Design the axle for the knees and ankles of a powered exoskeleton, eight a year. Take the joint's middle as datum, along the axis.

It is fixed in the upper link's eye: bore 43 mm, 15.3 mm long, with a recess 46.4 mm across in both faces, which stand 9 mm from the middle. On each side runs a thin ball bearing, bore 39.688, width 7.1, its middle 12.7 mm out. The inner rings must seat on the axle and not on the eye.

An angle encoder sits inside: body 30 mm across, from −13 to +5 mm, put in from the plus end. A spring washer behind it needs 1 mm, and a 1.2 mm retaining ring in a 31.4 mm groove holds it. A 2 mm pin on its back, 11.3 mm off centre, stops it turning. Its lead and a 16 mm plug leave at the minus end.

Each bearing carries up to about 6 kN.

Thin bearings leave room for a large hollow axle, so the encoder goes inside and adds nothing to the joint's width. The bore is 30.05 mm. It leaves 4.8 mm of wall under the journals, enough for 6 kN in 7075-T6.

The middle is 43.09 mm across, 0.09 over the eye's bore, and is shrunk in. A 46 mm flange, 1.5 mm thick, lies in one recess and sets the depth. The shoulders stand 9.15 mm from the middle, 0.15 proud of the eye, so the inner rings touch only the axle. The journals are 0.007 mm over the bearings' bore: a light press that does not use up the play of thin rings.

At the minus end a 2.25 mm floor takes the spring washer. It has an 18 mm hole for lead and plug, and a 2 mm hole for the encoder's pin.

Journals and seat are turned in one chucking, the encoder's room in a second. The journals are then ground in line.

The part in CadQuery (millimetres):

```python
"""Joint axle."""

import cadquery as cq

BEARING_BORE = 25.4 * 25 / 16
BEARING_WIDTH = 7.1
BEARING_SPAN = 25.4
JOURNAL = round(BEARING_BORE + 0.007, 3)
AXLE_D, AXLE_FLANGE_D, AXLE_FLANGE = 43, 46, 1.5
AXLE_SHOULDER = (BEARING_SPAN - BEARING_WIDTH) / 2
AXLE_END = (BEARING_SPAN + BEARING_WIDTH) / 2
PRESS, PLAY = 0.09, 0.05
ENCODER_D = 30
ENCODER_BACK = -13
ENCODER_FACE = 5
WAVE_ROOM = 1
ENCODER_PIN = 11.3
AXLE_HOLE = 18
RING_GROOVE = 31.4
RING_T = 1.2
RING_PLAY = 0.1


def spin(*profile):
    """Revolves (diameter, z) corners about z."""
    return cq.Workplane("XZ").polyline([(d / 2, z) for d, z in profile]).close().revolve(360, (0, 0, 0), (0, 1, 0))


def encoder_room():
    """Corners from the mouth in. The encoder's pin enters the floor, and a wave washer presses its body on a ring, which bears on the outer wall of a DIN 472 groove."""
    room, outer, floor = ENCODER_D + PLAY, ENCODER_FACE + RING_T, ENCODER_BACK - WAVE_ROOM
    inner = ENCODER_FACE - RING_PLAY
    return (room + 1, AXLE_END), (room, AXLE_END - 0.5), (room, outer), (RING_GROOVE, outer), (RING_GROOVE, inner), (room, inner), (room, floor), (AXLE_HOLE, floor)


def make_joint_axle():
    """Of knee and ankle, shrunk into the eye. Hollow for the encoder, which goes in from +z."""
    seat, end, shoulder = AXLE_D + PRESS, AXLE_END, AXLE_SHOULDER
    axle = spin(
        (AXLE_HOLE, -end), (JOURNAL - 1, -end), (JOURNAL, 0.5 - end), (JOURNAL, -shoulder), (seat - 1, -shoulder), (seat, 0.5 - shoulder), (seat, shoulder - AXLE_FLANGE),
        (AXLE_FLANGE_D, shoulder - AXLE_FLANGE), (AXLE_FLANGE_D, shoulder), (JOURNAL, shoulder), (JOURNAL, end - 0.5), (JOURNAL - 1, end), *encoder_room())
    pin_hole = cq.Workplane("XY", origin=(ENCODER_PIN, 0, -end)).circle(2 / 2).extrude(end + ENCODER_BACK - WAVE_ROOM)
    return axle.cut(pin_hole)


result = make_joint_axle()
```
